Removable side covers close the lower part of a cabinet, and one design should fit both sides: 400 a year. Measure x from the middle of the bay, y outward from the frame's side face and z from the sill top. The bay is 750 mm long between the legs. Two screw heads, 10 mm across and 6 mm high, stand on the sill at x = ±255, y = −40. At x = 0 a 3 mm thick hook fills y = 7 to 12 and ends at z = 504. Two key locks with an 18 mm thread sit at x = ±275, z = 437; their cams turn behind a 30 mm deep rail and need 50 mm from the cover's outer face. An earth strap from the rear leg goes onto a bare M4 stud inside the cover, 315 mm from the middle toward the rear and at z = 245. The cover must admit cooling air low down through at least 6,000 mm², keep fingers out, and come off without loose screws.

The cover drops into place and is then locked, so no loose screws come off with it; only its earth strap has a nut to undo. I use 1.2 mm DC01, laser cut, folded and powder coated. A 20 mm flange on all four edges stiffens the 750 × 500 mm face and gives the locks their 50 mm.

Two tabs on the bottom flange reach in over the sill, and their 15 × 11 mm slots drop over the screw heads. A slot in the top flange takes the hook, which keeps an unlocked cover upright until it is lifted. Two 18.5 mm holes take the locks.

Air enters through 66 slots of 28 × 4 mm, in eleven columns of six near the bottom. They give about 7,200 mm², and 4 mm is too narrow for a finger.

All cut and folded features are symmetrical about the middle, so the same piece fits left and right; only the earth stud is then welded near the end that will face the rear, and masked before the cover is coated.

The model, in FreeCAD:

```python
"""Lower panel. Here x runs from the middle, y up from the sill top, and z inward from the cover's outer face, which lies 20 outside the frame's side face."""

import math
import FreeCAD as App
import Part
from FreeCAD import Vector

WIDTH = 860
DEPTH = 900
SIDE = WIDTH / 2
SILL_Z, SILL_H = 115, 40
FLOOR_Z = SILL_Z + SILL_H
LEG_W, LEG_D, POST_D = 80, 100, 50
LEG_X = SIDE - LEG_W / 2
PANEL_T = 1.2
PANEL_D = 20
PIN_YS = (220, 730)
LOWER_PANEL_Y, LOWER_PANEL_H, LOWER_LOCK, LOWER_LOCK_Z = (LEG_D, DEPTH - POST_D), 500, 275, 592
VENT_COLUMNS, VENT_PITCH, VENT_ROWS, VENT_RISE, VENT_Z = 11, 55, 6, 10, 228
HOOK_Y = 475
HOOK_X = (7, 12)
X = Vector(1, 0, 0)
Z = Vector(0, 0, 1)
BOTH = (-1, 1)


def slot(length, width, depth):
    """A slot along x, centred on the origin and extruded along z."""
    r = width / 2
    c = length / 2 - r
    wire = Part.Wire([
        Part.LineSegment(Vector(-c, -r, 0), Vector(c, -r, 0)).toShape(),
        Part.Arc(Vector(c, -r, 0), Vector(c + r, 0, 0), Vector(c, r, 0)).toShape(),
        Part.LineSegment(Vector(c, r, 0), Vector(-c, r, 0)).toShape(),
        Part.Arc(Vector(-c, r, 0), Vector(-c - r, 0, 0), Vector(-c, -r, 0)).toShape(),
    ])
    return Part.Face(wire).extrude(Z * depth)


def flange(start, end, t, depth):
    """The bend and the wall along one edge of the tray's flat floor."""
    way = end - start
    length = way.Length
    way.normalize()
    out = way.cross(Z)
    root = 0.5

    def at(u, z):
        return start + way * root + out * u + Z * z

    s = math.sqrt(0.5)
    wire = Part.Wire([
        Part.Arc(at(0, 0), at(2 * t * s, 2 * t * (1 - s)), at(2 * t, 2 * t)).toShape(),
        Part.LineSegment(at(2 * t, 2 * t), at(2 * t, depth)).toShape(),
        Part.LineSegment(at(2 * t, depth), at(t, depth)).toShape(),
        Part.LineSegment(at(t, depth), at(t, 2 * t)).toShape(),
        Part.Arc(at(t, 2 * t), at(t * s, 2 * t - t * s), at(0, t)).toShape(),
        Part.LineSegment(at(0, t), at(0, 0)).toShape(),
    ])
    return Part.Face(wire).extrude(way * (length - 2 * root))


def pan(length, height, t, depth):
    """A tray with its outside on z = 0 and a flange along each edge."""
    x, y = length / 2 - 2 * t, height - 2 * t
    inner = [Vector(-x, 2 * t, 0), Vector(x, 2 * t, 0), Vector(x, y, 0), Vector(-x, y, 0)]
    floor = Part.makeBox(2 * x, y - 2 * t, t, inner[0])
    return floor.multiFuse([flange(inner[k - 1], inner[k], t, depth) for k in range(4)])


def panel_tabs(part, xs, reach):
    """Tabs on the lower flange that drop over two screw heads in the frame."""
    tabs, slots = [], []
    for x in xs:
        tab = Part.makeBox(50, PANEL_T, reach + 14 - PANEL_D, Vector(x - 25, 0, PANEL_D))
        corners = [e for e in tab.Edges if e.BoundBox.YLength > PANEL_T / 2 and e.CenterOfMass.z > reach]
        tabs.append(tab.makeFillet(5, corners))
        slots.append(slot(15, 11, PANEL_T).rotated(Vector(), X, 90).translated(Vector(x, PANEL_T, reach)))
    return part.multiFuse(tabs).removeSplitter().cut(slots)


def hook_slot(x, top):
    """The frame's hook stands in it, so that the unlocked panel stays upright until it is lifted."""
    width, height = 14, HOOK_X[1] - HOOK_X[0] + 2
    middle = PANEL_D - sum(HOOK_X) / 2
    box = Part.makeBox(width, PANEL_T, height, Vector(x - width / 2, top - PANEL_T, middle - height / 2))
    return box.makeFillet(2, [e for e in box.Edges if e.BoundBox.YLength > PANEL_T / 2])


def make_lower_panel():
    length, middle = LOWER_PANEL_Y[1] - LOWER_PANEL_Y[0], sum(LOWER_PANEL_Y) / 2
    part = pan(length, LOWER_PANEL_H, PANEL_T, PANEL_D)
    part = panel_tabs(part, [y - middle for y in PIN_YS], SIDE + PANEL_D - LEG_X)
    cuts = [hook_slot(HOOK_Y - middle, LOWER_PANEL_H)]
    cuts += [Part.makeCylinder(18.5 / 2, PANEL_T, Vector(s * LOWER_LOCK, LOWER_LOCK_Z - FLOOR_Z, 0)) for s in BOTH]
    vent = slot(28, 4, PANEL_T)
    for column in range(VENT_COLUMNS):
        for row in range(VENT_ROWS):
            x = (column - (VENT_COLUMNS - 1) / 2) * VENT_PITCH
            y = VENT_Z - FLOOR_Z + (row - (VENT_ROWS - 1) / 2) * VENT_RISE
            cuts.append(vent.translated(Vector(x, y, 0)))
    return part.cut(cuts).removeSplitter()


result = make_lower_panel()
Part.show(result)
```
